A tiny microswitch that senses a lid is clamped to the face of a 10 mm thick block by two M2 x 20 screws, 9.5 mm apart on a level line. The screws pass a 0.3 mm washer, the 6.4 mm switch and the block. The block's holes are 4 mm wide, so that the fitter can slide the switch 1 mm up or down before tightening. I need whatever the screws pull against on the back of the block. The block is 30 mm wide there and the holes lie 4 mm below its top edge; behind it 17 mm is free. The switch's spring pushes with 1 N. Dry indoor air, 40 units a year.

Loose M2 nuts won't do: they measure 4 mm across flats, so over the 4 mm holes only their corners would bear, and the fitter would have to hold both while setting the switch. One plate with two threads bridges the holes and cannot spin.

It is laser cut from 3 mm 5052, drilled, tapped M2 at 9.5 mm pitch and anodised. After washer, switch and block, 3.3 mm of screw is left, so the 3 mm thickness is fully used: 7.5 pitches, ample for clamping against 1 N.

At 20 x 8 mm with 1.5 mm corners, it still covers the holes by 1 mm when pushed to either end of the adjustment, and it is big enough to hold with two fingers.

CAD program (OpenSCAD, mm):

```openscad
// Nut plate.

$fn = 96;

NUT_PLATE = [20, 8, 3];
SIDES = [1, -1];

SCREW_X = 4.75;
SCREW_D = 2;
CORNER_R = 1.5;
eps = 0.1;

module slab(length, width, radius, z0, z1) {
    translate([0, 0, z0])
        linear_extrude(z1 - z0)
            offset(r = radius)
                square([length - 2 * radius, width - 2 * radius], center = true);
}

// Holes under the screws, through the plate.
module drill(d) {
    for (x = SIDES)
        translate([x * SCREW_X, 0, -eps])
            cylinder(d = d, h = NUT_PLATE[2] + 2 * eps);
}

difference() {
    slab(NUT_PLATE[0], NUT_PLATE[1], CORNER_R, 0, NUT_PLATE[2]);
    drill(SCREW_D);
}
```
